This beam carries one rail of a raised robot track, and also holds the end-of-travel switches. It stands on six legs, 150 wide and 200 long, at 1,100 pitch about its middle. Rail pads lie 250 above the leg tops, and 20 mm caps close its ends inside end plates 5,960 apart. Measured from its middle and centreline, the rail's 56 M12 screws run at 105 pitch, 15 toward the track's inside, and twelve M8 clamp screws at 490 pitch, 19.2 toward the outside. Covers take M6 on the outer face, 207 above the leg tops, at 35.5 to 2,945.5 each way, 485 apart. Switch plates take M6 on the inner face, 190 above the leg tops, at 1,900, 2,020, 2,565 and 2,685 each way. One guide block can press with 32 kN midway between legs. The frame is welded and stress relieved; 60 beams are needed a year.

The rail needs a straight, stiff support that can be welded to legs and pads, so I take S355 hollow section, 150 x 250 with 8 mm walls, sawn to 5,920. The width matches the legs. With 32 kN in the middle of 1,100, the moment is 8.8 kN m, the stress about 22 MPa and the sag 0.09 mm, so stiffness is ample.

An 8 mm wall gives M6 screws more than a diameter of thread. The M12 and M8 holes run on from the pads into the wall, so drill and tap pass clean through the pads, where the screws end. All these holes are tapped after welding and stress relief, since heat would shift and scale them. A 6 mm vent near one end, low on the inner face, lets hot air out of the closed tube. The sawn ends are broken by 0.3 by hand, as the beam is too long to tumble.

The part in build123d (millimetres):

```python
"""Switch beam. The origin is its centre, 125 above the leg tops; y runs along it, z up, and its outer face is toward +x.
Heights among the constants are from the floor, 750 below the leg tops."""

import math
from build123d import *

LENGTH = 6000
END_T = 20
BEAM_X, BEAM_Z, BEAM_W, BEAM_H = 390, 750, 150, 250
BEAM_WALL = 8
CAP_T = 20
BEAM_L = LENGTH - 2 * (END_T + CAP_T)
BEAM_MID = BEAM_Z + BEAM_H / 2
MID = LENGTH / 2
VENT_D, VENT_AT = 6, 60
RAIL_X = 375
RAIL_W = 45
RAIL_PITCH = 105
RAIL_HOLES = 56
RAIL_L = RAIL_PITCH * RAIL_HOLES
PADS = 4
JOINT_GAP = 2
CLAMP_D = 24
CLAMP_PITCH = 490
CLAMPS = 3
CLAMP_DRAW = 0.3  # the screw stands so much nearer the rail than the clamp's bore
SWITCH_PLATE_Y = (375, 1040)
SWITCH_Z = 940
SWITCH_PLATE_SCREWS = 120
FRAME_EARTH = (2750, 800)
COVER_SCREW_Z = 957
COVER_PITCH = 485
COVER_SCREWS = 7
COVER_L = MID - END_T - JOINT_GAP / 2
COVER_Y = [MID + s * (COVER_L + JOINT_GAP) / 2 for s in (-1, 1)]
EDGE_BREAK = 0.3  # brushed onto the cut edges of what is too long to tumble
CUT = Mode.SUBTRACT
SIDES = (-1, 1)


def row(count, pitch):
    return [(k - (count - 1) / 2) * pitch for k in range(count)]


PAD_HOLES = [(0, y) for y in row(RAIL_HOLES // PADS, RAIL_PITCH)]
CLAMP_HOLES = [((RAIL_W + CLAMP_D) / 2 - CLAMP_DRAW, y) for y in row(CLAMPS, CLAMP_PITCH)]
BEAM_TOP_HOLES = {d: [(RAIL_X - BEAM_X + x, pad + y) for pad in row(PADS, RAIL_L / PADS) for x, y in points] for d, points in ((12, PAD_HOLES), (8, CLAMP_HOLES))}
COVER_HOLES = row(COVER_SCREWS, COVER_PITCH)
BEAM_COVER_HOLES = [y - MID + dy for y in COVER_Y for dy in COVER_HOLES]
BEAM_SWITCH_HOLES = [s * (MID - y) + dy for s in SIDES for y in SWITCH_PLATE_Y for dy in row(2, SWITCH_PLATE_SCREWS)]
BEAM_VENT = (BEAM_L / 2 - VENT_AT, VENT_AT - BEAM_H / 2)
BEAM_EARTH_HOLE = (MID - FRAME_EARTH[0], FRAME_EARTH[1] - BEAM_MID)


def across(axis, at=0.0):
    """The plane square to an axis; its u and v are the other two axes in the order x, y, z."""
    return {"X": Plane.YZ.offset(at), "Y": Plane.XZ.offset(-at), "Z": Plane.XY.offset(at)}[axis]


def prism(sketch, axis, start, end, mode=Mode.ADD):
    """Extrudes a flat sketch along an axis."""
    way = Vector(*(a == axis for a in "XYZ")) * math.copysign(1, end - start)
    extrude(across(axis, start) * sketch, abs(end - start), dir=way, mode=mode)


def rounds(axis, d, start, end, at=((0, 0),), mode=Mode.ADD, bore=0):
    """Bosses, rings or holes along an axis."""
    with BuildSketch() as section:
        with Locations(*at):
            Circle(d / 2)
            if bore:
                Circle(bore / 2, mode=CUT)
    prism(section.sketch, axis, start, end, mode)


def holes(axis, d, start, end, at=((0, 0),)):
    rounds(axis, d, start, end, at, CUT)


def slab(axis, w, h, start, end, at=((0, 0),), r=0, corner=0, mode=Mode.ADD):
    """Rectangular pads or pockets along an axis, with round or chamfered corners."""
    with BuildSketch() as section:
        with Locations(*at):
            RectangleRounded(w, h, r) if r else Rectangle(w, h)
        if corner:
            chamfer(section.vertices(), corner)
    prism(section.sketch, axis, start, end, mode)


def hollow_section(axis, w, h, wall, start, end):
    """Cold-formed tube: outside corners of two walls."""
    slab(axis, w, h, start, end, r=2 * wall)
    slab(axis, w - 2 * wall, h - 2 * wall, start, end, r=wall, mode=CUT)


def break_edges(part, size=EDGE_BREAK):
    """Chamfers the cut edges of a sheet, plate or tube, but not its bends, nor the short edges across a wall."""
    normals = {}
    for face in part.faces():
        for edge in face.edges().filter_by(lambda e: e.length > 10):
            normals.setdefault(edge, []).append(face.normal_at(edge @ 0.5))
    chamfer([edge for edge, (a, b) in normals.items() if abs(a.dot(b)) < 0.5], size)


switches = True

with BuildPart() as beam:
    hollow_section("Y", BEAM_W, BEAM_H, BEAM_WALL, -BEAM_L / 2, BEAM_L / 2)
    break_edges(beam.part)
    holes("X", 6, 0, BEAM_W / 2, [(y, COVER_SCREW_Z - BEAM_MID) for y in BEAM_COVER_HOLES])
    holes("X", VENT_D, 0, -BEAM_W / 2, [BEAM_VENT])
    for d, at in BEAM_TOP_HOLES.items():
        holes("Z", d, 0, BEAM_H / 2, at)
    if switches:
        holes("X", 6, 0, -BEAM_W / 2, [(y, SWITCH_Z - BEAM_MID) for y in BEAM_SWITCH_HOLES])
    else:
        holes("X", 6, 0, -BEAM_W / 2, [BEAM_EARTH_HOLE])

result = beam.part
```
